At each end of a four-pole rotor's laminated core, something must join the ends of twelve copper bars, so that they form a cage against hunting. Two per rotor, 400 a year. All sizes are from the shaft's axis. The bars are 8 in diameter, on a circle of 250, at -18°, 0° and 18° from each pole's middle, and will be silver-brazed. The core's poles are 88 wide; from radius 103 outward their shoes are 150 wide, to a diameter of 267. A steel bar 40 x 12 passes through each shoe between radius 103 and 115. It holds the field coil and must bear on the core alone. The shaft has a collar of 90. Speed is 1,500 rpm, with 2,250 on overspeed.

The part is an electrical joint first, so it is copper: 2 mm ETP sheet, cut flat by laser without any bend. It takes the outline of the core's end, cross-shaped with wide shoes, so it lies against the laminations everywhere and nothing overhangs at speed.

The twelve holes are 8.1, which leaves 0.05 mm round each bar for the braze to creep into.

Each steel bar carries a coil's pull. If it touched this soft sheet, it would load the brazed joints. Its window is therefore 41.2 x 13.2, 0.6 clear all round. Between window and bar holes about 5 mm of copper remains to carry current across the shoe.

The middle hole is 96, 3 mm clear of the shaft's collar, since the core alone locates on the shaft.

The model, in build123d:

```python
"""Damper plate. With the bars through the pole shoes, the two plates make the cage that damps hunting and bears unbalanced load."""

import math
from build123d import *

STATOR_BORE = 270
AIR_GAP = 1.5
POLES = 4
POLE_W = 88
SHOE_W = 150
SHOE_UNDER = 103
SUPPORT_BAR = (40, 12, 360)
DAMPER_D, DAMPER_CIRCLE, DAMPER_ANGLES, DAMPER_T = 8, 250, (-18, 0, 18), 2
DAMPER_ROOM = 0.6  # round each support bar, which bears on the core alone
COLLAR_SEAT = 90
X = Vector(1, 0, 0)
CUT = Mode.SUBTRACT


def about(size, middle=0):
    return middle - size / 2, middle + size / 2


def polar(radius, angle):
    return radius * math.cos(math.radians(angle)), radius * math.sin(math.radians(angle))


def across(axis, at):
    """The plane square to X, Y or Z; its coordinates are the two other axes, in the order x, y, z."""
    return Plane.YZ.offset(at) if axis.X else Plane.XZ.offset(-at) if axis.Y else Plane.XY.offset(at)


def outline(plane, points):
    """A sketch through points (u, v) or (u, v, corner radius)."""
    with BuildSketch(plane) as sketch:
        with BuildLine():
            Polyline(*[p[:2] for p in points], close=True)
        make_face()
        for u, v, radius in (p for p in points if len(p) == 3):
            fillet(sketch.vertices().sort_by_distance((u, v, 0))[0], radius)
    return sketch.sketch


def rounds(axis, span, d, places=((0, 0),), bore=0, mode=Mode.ADD):
    """Circles or rings, extruded along an axis."""
    with BuildSketch(across(axis, min(span))) as sketch:
        with Locations(*places):
            Circle(d / 2)
            if bore:
                Circle(bore / 2, mode=CUT)
    extrude(sketch.sketch, abs(span[1] - span[0]), dir=axis, mode=mode)


def holes(axis, span, d, places=((0, 0),)):
    rounds(axis, span, d, places, mode=CUT)


def spokes(span, points, count, start=0, mode=Mode.ADD):
    """One outline, repeated round the x axis and extruded along it."""
    shape = outline(Plane.XY, points)
    with BuildSketch(across(X, span[0])) as sketch:
        with PolarLocations(0, count, start):
            add(shape)
    extrude(sketch.sketch, span[1] - span[0], dir=X, mode=mode)


DAMPERS = [polar(DAMPER_CIRCLE / 2, k * 360 / POLES + angle) for k in range(POLES) for angle in DAMPER_ANGLES]


def rotor_lamination(span, bore, play=0.1, headroom=0):
    """Each pole has a window for its support bar, with play beside and under the bar, and headroom over it."""
    pole = [(0, POLE_W / 2), (SHOE_UNDER, POLE_W / 2), (SHOE_UNDER, SHOE_W / 2), (STATOR_BORE / 2, SHOE_W / 2)]
    spokes(span, [(r, -w) for r, w in pole] + pole[::-1], POLES)
    half, (under, over) = SUPPORT_BAR[0] / 2 + play, (SHOE_UNDER - play, SHOE_UNDER + SUPPORT_BAR[1] + headroom)
    spokes(span, [(under, -half), (over, -half), (over, half), (under, half)], POLES, mode=CUT)
    rounds(X, span, STATOR_BORE - 2 * AIR_GAP, bore=bore, mode=Mode.INTERSECT)
    holes(X, span, DAMPER_D + 0.1, DAMPERS)


with BuildPart() as plate:
    rotor_lamination(about(DAMPER_T), COLLAR_SEAT + 6, play=DAMPER_ROOM, headroom=DAMPER_ROOM)

result = plate.part
```
